Where a mower's blades run closest to its outer edge, this part closes the underside against fingers but lets grass up to the blades. Measure from the spindle's axis and the blade plane, with x negative outboard and y along the direction of travel. The body's hem stands at x -146 abreast of the spindle and draws in to x -114 at 94 mm ahead of it, and a finger reaching 100 mm in from the hem must not meet a blade from below. Blades sweep a 100 mm radius, and their screw heads hang 3 mm below the blade plane. The guard above has an outer radius of 106.5 mm and two 7.4 mm bosses at (-63, ±90), ending 5.5 mm below the blades. A caster's wheel, at the same height as this part, swings a 57 mm radius about an upright axis at x -34, 164 mm ahead of the spindle. At the lowest cut the blades run 30 mm over the ground. The cutting head floats up under about 10 N until it reaches its highest setting. Wet grass, grit and stones; 20,000 a year.

It slides over wet ground and stones, so I use glass-filled polypropylene, which takes up hardly any water and stays stiffer than plain polypropylene.

The grate reaches inboard to x -12. Ahead of the spindle the hem draws in to x -114, so a 100 mm finger reaches x -14 there. A grate that ended at x -42, just past the finger abreast of the spindle, would leave it 28 mm in which to meet the blades from below. Nine bars run along the direction of travel, 10 mm apart and 3 mm wide, which leaves 7 mm gaps for grass. Their top lies 5.5 mm below the blades and clears the screw heads by 2.5 mm. They are 6 mm deep, so 18.5 mm of ground clearance remains at the lowest cut.

The longest bar spans about 202 mm, and a cross bar ties all nine together. Even without its help, the head's 10 N in the middle gives 10 x 202 / 4 / 18 = 28 MPa, which the material can take. A harder push lifts the head, except at its highest setting.

The outer rim is bevelled to ride over stones. Four round pads take 3.5 mm screws, with their heads sunk above the sliding face.

Two of the pads sit under the guard's bosses at (-63, ±90), and the other two hold the rim near its inboard ends. The rear one sits at x -19.0, 107.8 mm behind the spindle. A pad beside the front end of the innermost bar would hit the caster's wheel, which swings to within about 110 mm of the spindle, while a pad reaches out to 116 mm. There the rim alone, no wider than the guard, runs on to a pad at x 9.5, 109.1 mm ahead of the spindle, which clears the wheel by 7 mm. I ask the guard's designer for two more 7.4 mm bosses, one over each of these two pads, cored for a 3.5 mm screw and ending 5.5 mm below the blades like the others.

The model, in build123d:

```python
"""Skid. A grate under the blades where they run closest to the hem; grass rises between its bars, and its rim is a ramp.
The origin lies on the spindle's axis, 45 below the blade plane; z points up and -y ahead."""

import math
from build123d import *

DRAFT = 1


CUT_Z = 45
GUARD_R = 106.5
FLANK_Z = CUT_Z - 5.5
SKID_Z, SKID_BARS_X, SKID_BAR, SKID_SCREW_R, SKID_ANGLES = FLANK_Z - 6, [-13.5 - 10 * k for k in range(9)], 3, 109.5, (100, 125, 235, 275)


def lean(height, angle=DRAFT):
    return abs(height) * math.tan(math.radians(angle))


def outline(corners, grow=0, z=0):
    """The wire round corners (x, y, radius), offset outward by grow."""
    points = [Vector(c[0], c[1], z) for c in corners]
    hand = math.copysign(1, sum(a.cross(b).Z for a, b in zip(points, points[1:] + points[:1])))
    bends = []
    for k, point in enumerate(points):
        u, v = (point - points[k - 1]).normalized(), (points[(k + 1) % len(points)] - point).normalized()
        turn = math.atan2(u.cross(v).Z, u.dot(v))
        point += Vector(u.Y + v.Y, -u.X - v.X) * (hand * grow / (1 + u.dot(v)))
        radius = corners[k][2] if len(corners[k]) > 2 else 0
        radius = radius and max(radius + grow * hand * math.copysign(1, turn), 0.2)
        run = radius * math.tan(abs(turn) / 2)
        bends.append((point - u * run, point + (v - u).normalized() * (radius / math.cos(turn / 2) - radius), point + v * run, radius))
    edges = []
    for (start, middle, end, radius), following in zip(bends, bends[1:] + bends[:1]):
        if radius:
            edges.append(Edge.make_three_point_arc(start, middle, end))
        edges.append(Edge.make_line(end, following[0]))
    return Wire(edges)


def stack(corners, *levels, on=Plane.XY):
    """A ruled loft of one outline through levels (height, offset): drafted walls, chamfers and rounded rims."""
    return on.location * Solid.make_loft([outline(corners, grow, z) for z, grow in levels], ruled=True)


def drafted(corners, root, tip, grow=0, angle=DRAFT, on=Plane.XY):
    """An extrusion from root to tip that narrows by the draft."""
    return stack(corners, (root, grow), (tip, grow - lean(tip - root, angle)), on=on)


def turned(profile, x=0, y=0, on=Plane.XY):
    """A revolve of the section (radius, height, corner radius) about the upright through x, y."""
    return on.location * Pos(x, y) * Solid.revolve(Plane.XZ.location * Face(outline(profile)), 360, Axis.Z)


def post(x, y, root, tip, d, angle=0.6, on=Plane.XY):
    """A boss or core pin, d across at its tip and wider toward its root."""
    return turned([(0, root), (d / 2 + lean(tip - root, angle), root), (d / 2, tip), (0, tip)], x, y, on)


def rod(x, y, start, end, d, on=Plane.XY):
    return post(x, y, start, end, d, 0, on)


def rib(a, b, root, tip, thick=1.6, on=Plane.XY):
    """A drafted rib between two points, thick at its tip."""
    along = Vector(b[0] - a[0], b[1] - a[1])
    across = Vector(-along.Y, along.X).normalized() * (thick / 2)
    corners = [(p[0] + s * across.X, p[1] + s * across.Y) for p, s in ((a, -1), (b, -1), (b, 1), (a, 1))]
    return stack(corners, (root, lean(tip - root, 0.6)), (tip, 0), on=on)


CUT = Mode.SUBTRACT


def along(x, y, turn, distance):
    return x + distance * math.cos(math.radians(turn)), y + distance * math.sin(math.radians(turn))


SKID_SCREWS, SKID_SEAT_Z = [along(0, 0, turn, SKID_SCREW_R) for turn in SKID_ANGLES], FLANK_Z - 2.8

r, chord, front = GUARD_R, SKID_BARS_X[0] + SKID_BAR / 2, SKID_SCREWS[-1][0] + 6
rim_plan = [(-2 * r, -2 * r), (front, -2 * r), (front, 0), (chord, 0), (chord, 2 * r), (-2 * r, 2 * r)]  # ahead, the rim runs on past the caster's wheel to its last pad
with BuildPart() as skid:
    add(turned([(r - 4.6, FLANK_Z), (r, FLANK_Z), (r - 0.1, FLANK_Z - 1), (r - 2.8, SKID_Z), (r - 4.4, SKID_Z)]) & drafted(rim_plan, FLANK_Z, SKID_Z - 1, 0.3))
    bars = [rib((x, -r), (x, r), FLANK_Z, SKID_Z, SKID_BAR) for x in SKID_BARS_X] + [rib((SKID_BARS_X[0], 0), (-r, 0), FLANK_Z, SKID_Z, SKID_BAR)]
    add([bar & rod(0, 0, SKID_Z, FLANK_Z, 2 * (r - 3.5)) for bar in bars])
    add([turned([(0, SKID_Z), (4.9, SKID_Z), (6, FLANK_Z - 2), (6.1, FLANK_Z), (0, FLANK_Z)], x, y) for x, y in SKID_SCREWS])
    add([post(x, y, SKID_Z - 1, SKID_SEAT_Z, 7.4) for x, y in SKID_SCREWS] + [rod(x, y, SKID_Z, FLANK_Z + 1, 3.9) for x, y in SKID_SCREWS], mode=CUT)

result = skid.part
```
